The lift carriage of a wafer robot has two upright side plates, each 12 mm thick, 50 wide and 159 high, with their middles 155 mm apart. A shelf on top of them carries the column and arms. Stretched arms put up to 90 N·m into that shelf as it is lifted, which the side plates alone would take in bending. Design the part that ties them together.

Heights count from the side plates' lower ends, and x from the turn axis midway between them. Each side plate has M6 threads, 17 deep, in its edge at heights of 48, 80 and 120. These edges lie 25 mm from the turn axis. A cable chain's anchor sits against the inner side, with M5 threads at x = −26 and −12, height 56. A pulley, 60 mm across with its belt, spins on the axis with its underside at 132.5. Clean, dry air; 120 a year.

The part has to keep the two side plates from leaning, so that the shelf's moment reaches them as a push and a pull: 90 N·m ÷ 0.155 m = 580 N each. A flat plate across their edges does this in its own plane, where it is stiffest.

I saw it from 10 mm flat bar in 6061-T6 and drill it in a jig. Nothing on it needs milling. It is 167 mm long, flush with the side plates' outer faces.

Its height is 87 mm, from 41 to 128. That takes in all three screw rows, 72 mm from first to last, which hold the corners against turning. The top edge stays 4.5 mm under the pulley, which overhangs it.

Six 6.6 mm holes take the M6 screws and two 5.5 mm holes the chain anchor's M5 screws. The anchor then needs no bracket of its own.

CAD program (build123d, mm):

```python
"""Cross plate. Its z = 0 lies 80 mm below the side plates' lower ends."""

from build123d import *

UP = (0, 0, 1)
LOW = (Align.CENTER, Align.CENTER, Align.MIN)
CLEAR = {2.5: 2.9, 3: 3.4, 4: 4.5, 5: 5.5, 6: 6.6, 8: 9}


def facing(point, normal):
    """A place on an upright face: its z is the face's normal, its x points up."""
    return Plane(origin=point, x_dir=UP, z_dir=normal).location


BODY = 260
SKIN = 1.5
INNER = BODY / 2 - SKIN
UPRIGHT_T = 16
RAIL_SEAT = 1
RAIL_X = INNER - UPRIGHT_T + RAIL_SEAT
BLOCK_H = 30
CHEEK_X, CHEEK_T, CHEEK_W = RAIL_X - BLOCK_H, 12, 50
CROSS_Y, CROSS_T, CROSS_Z, CROSS_H, CROSS_ROWS = CHEEK_W / 2, 10, 121, 87, (128, 160, 200)
CHAIN_ANCHOR_BOLTS = [(-26, 136), (-12, 136)]


def drilled(places, d, depth):
    with Locations(*places):
        Cylinder(d / 2, depth, align=(Align.CENTER, Align.CENTER, Align.MAX), mode=Mode.SUBTRACT)


CROSS_BOLTS = [facing((s * (CHEEK_X - CHEEK_T / 2), CROSS_Y + CROSS_T, z), (0, 1, 0)) for s in (-1, 1) for z in CROSS_ROWS]
CROSS_ANCHOR_BOLTS = [facing((x, CROSS_Y + CROSS_T, z), (0, 1, 0)) for x, z in CHAIN_ANCHOR_BOLTS]

with BuildPart() as plate:
    with Locations((0, CROSS_Y + CROSS_T / 2, CROSS_Z)):
        Box(2 * CHEEK_X, CROSS_T, CROSS_H, align=LOW)
    drilled(CROSS_BOLTS, CLEAR[6], CROSS_T)
    drilled(CROSS_ANCHOR_BOLTS, CLEAR[5], CROSS_T)

result = plate.part
```
